Under the nose of our filming quadcopter, two feet stand exactly where two service screws come out. Please design that foot.

Datum is the screw's axis at the ground, z up. The keel's flat underside is at z 2.5. Round the axis it has a recess 5.7 mm across that ends at z 3.4. The screw's head is 3.8 mm across, sits above the foot, and must come out downwards with its key while the foot stays on.

A landing can put 13 N on one foot. It meets gravel, grass and smooth floors. Yearly need: 20,000.

A foot with a hole through it answers both jobs. TPU grips and survives gravel, and moulding suits a shape with a stepped top.

The bore is 4.3 mm at the top and 4.4 mm at the ground, so the 3.8 mm head passes freely. The taper is also the core pin's draft. Round it the foot measures 7.5 x 9 mm at the keel and narrows by 15 degrees a side to about 6.2 x 7.7 mm. That still leaves 0.9 mm of rubber beside the bore at the ground. The sole is about 27 mm², so 13 N gives 0.5 MPa.

A hollow spigot, 5.6 mm across and 0.8 mm high, drops into the 5.7 mm recess. It keeps bore and screw in line while the adhesive on the flat sets. The mould parts at the shoulder.

The model, in build123d:

```python
"""Front pad."""

import math
from build123d import *

DRAFT = 1.0
KEEL = 2.5
FRONT_PAD, CHIN_SEAT, CHIN_BORE = (7.5, 9.0), 5.8, 4.2
FRONT_SPIGOT_D, FRONT_SPIGOT_L = 5.6, 0.8


def oblong(u0, u1, v0, v1, radius=0):
    return [(u0, v0, radius), (u1, v0, radius), (u1, v1, radius), (u0, v1, radius)]


def joined(runs):
    """A wire of arcs (start, middle, end) and sharp corners (point,), with straight lines between them."""
    edges = []
    for run, following in zip(runs, runs[1:] + runs[:1]):
        if len(run) == 3:
            edges.append(Edge.make_three_point_arc(*run))
        edges.append(Edge.make_line(run[-1], following[0]))
    return Wire(edges)


def outline(corners, grow=0.0):
    """The wire through corners, moved outward by grow."""
    if sum(a[0] * b[1] - b[0] * a[1] for a, b in zip(corners, corners[1:] + corners[:1])) < 0:
        corners = corners[::-1]
    points, runs = [Vector(*c[:2]) for c in corners], []
    for k, (corner, point) in enumerate(zip(corners, points)):
        into, out = (point - points[k - 1]).normalized(), (points[(k + 1) % len(points)] - point).normalized()
        turn = math.atan2(into.cross(out).Z, into.dot(out))
        outward = Vector(into.Y + out.Y, -into.X - out.X).normalized()
        point += outward * (grow / math.cos(turn / 2))
        if len(corner) > 2 and corner[2]:
            radius = math.copysign(corner[2], turn) + grow
            leg = radius * math.tan(turn / 2)
            runs.append((point - into * leg, point - outward * (radius / math.cos(turn / 2) - radius), point + out * leg))
        else:
            runs.append((point,))
    return joined(runs)


def drafted(shape, start, end, draft=DRAFT, plane=Plane.XY, kind=outline, grow=0.0):
    """An outline raised from start to end along the plane's normal; it narrows by the draft, or widens if that is negative."""
    first = plane.offset(start) * kind(shape, grow)
    if not draft:
        return Solid.extrude(Face(first), plane.z_dir * (end - start))
    return Solid.make_loft([first, plane.offset(end) * kind(shape, grow - abs(end - start) * math.tan(math.radians(draft)))], ruled=True)


def post(at, diameter, start, end, draft=DRAFT, plane=Plane.XY):
    """A drafted round boss or core pin, of that diameter at its start."""
    base = Plane(plane.from_local_coords((*at, start)), x_dir=plane.x_dir, z_dir=plane.z_dir * math.copysign(1, end - start))
    if not draft:
        return Solid.make_cylinder(diameter / 2, abs(end - start), base)
    return Solid.make_cone(diameter / 2, diameter / 2 - abs(end - start) * math.tan(math.radians(draft)), abs(end - start), base)


width, length = FRONT_PAD
with BuildPart() as pad:
    add(drafted(oblong(-width / 2, width / 2, -length / 2, length / 2, 3), KEEL, 0, 15))
    add(post((0, 0), FRONT_SPIGOT_D, KEEL, KEEL + FRONT_SPIGOT_L, 5))
    add(post((0, 0), CHIN_BORE, CHIN_SEAT, -1, -DRAFT), mode=Mode.SUBTRACT)  # the service screw comes out through it

result = pad.part
```
